A shower door turns on two vertical steel pins of 11.9 mm, and this bearing guides each of them, one in the sill and one in the header; at 20,000 a year, one shape must serve both places. Each sits in an 18 mm hole through 3 mm sheet that slopes 3°. Below, it must carry the leaf's washer 42.5 mm above the sheet, clear of a 13 mm water lip; above, it may hang only 14.5 mm below the sheet, but has over 60 mm of free room over it. It sees 1.4 kN sideways when the door is forced, about 360 N of weight and hand load, and constant wet, and must let the lower pin tilt by 1.1° when the leaf is lifted out.

Two different heights from one shape: I make a sleeve with a flange, 40 mm long on one side and 12 mm on the other, and fit it long end up in both places. Below, the long end lifts the leaf and keeps the bore's mouth above the water. Above, it stands in the free room.

Acetal slides well on steel in the wet, and 20,000 a year justifies an injection mould. The outside tapers by about 0.7° on the long end and 1° on the short one for release, except for a straight land of 18.1 mm next to the flange on both sides, which presses lightly into the hole whichever way the part is used.

The bore is 12.2 mm at the flange and flares by 1° toward both ends. Two core pins can then meet there, the pin can tilt, and its side load enters close to the sheet. The 2.5 mm flange is tilted by 3° to lie flat on the slope, which also keeps the bushing from turning.

The part in FreeCAD (millimetres):

```python
"""Pivot bushing. A sleeve whose long end points up at both pivots: it carries the leaf on the sill, and lies inside the header.
Its flange follows their fall, which keeps it from turning."""

from math import radians, tan
import FreeCAD as App
import Part
from FreeCAD import Vector

SILL_FALL = 3
SEAT_D, BUSH_D, BUSH_BORE, FLANGE_D, FLANGE_H = 18, 18.1, 12.2, 24, 2.5
BUSH_LONG, BUSH_SHORT, BUSH_LAND = 40, 12, 5  # to each side of the flange
BUSH_DRAFT, BORE_DRAFT = 0.6, 1  # degrees; the bore's flare lets the leaf lean out from under the header

r, bore, draft, flare = BUSH_D / 2, BUSH_BORE / 2, tan(radians(BUSH_DRAFT)), tan(radians(BORE_DRAFT))
top, bottom, land = (FLANGE_H / 2 + length for length in (BUSH_LONG, BUSH_SHORT, BUSH_LAND))

# the sloping slab that bounds the flange, drawn wider than the flange
fall = FLANGE_D * tan(radians(SILL_FALL))
slab_points = [
    (-FLANGE_D, fall - FLANGE_H / 2),
    (FLANGE_D, -fall - FLANGE_H / 2),
    (FLANGE_D, -fall + FLANGE_H / 2),
    (-FLANGE_D, fall + FLANGE_H / 2),
]
slab_wire = Part.makePolygon([Vector(-FLANGE_D, y, z) for y, z in slab_points + slab_points[:1]])
slab = Part.Face(slab_wire).extrude(Vector(2 * FLANGE_D, 0, 0))

base = Vector(0, 0, -FLANGE_H)
flange = (
    Part.makeCylinder(FLANGE_D / 2, 2 * FLANGE_H, base)
    .cut(Part.makeCylinder(SEAT_D / 2, 2 * FLANGE_H, base))
    .common(slab)
)

sleeve_points = [
    (bore, 0), (bore + bottom * flare, -bottom), (r - BUSH_SHORT * draft, -bottom), (r, -land),
    (r, land), (r - BUSH_LONG * draft, top), (bore + top * flare, top),
]
sleeve_wire = Part.makePolygon([Vector(x, 0, z) for x, z in sleeve_points + sleeve_points[:1]])
sleeve = Part.Face(sleeve_wire).revolve(Vector(0, 0, 0), Vector(0, 0, 1), 360)

result = flange.fuse(sleeve).removeSplitter()
Part.show(result)
```
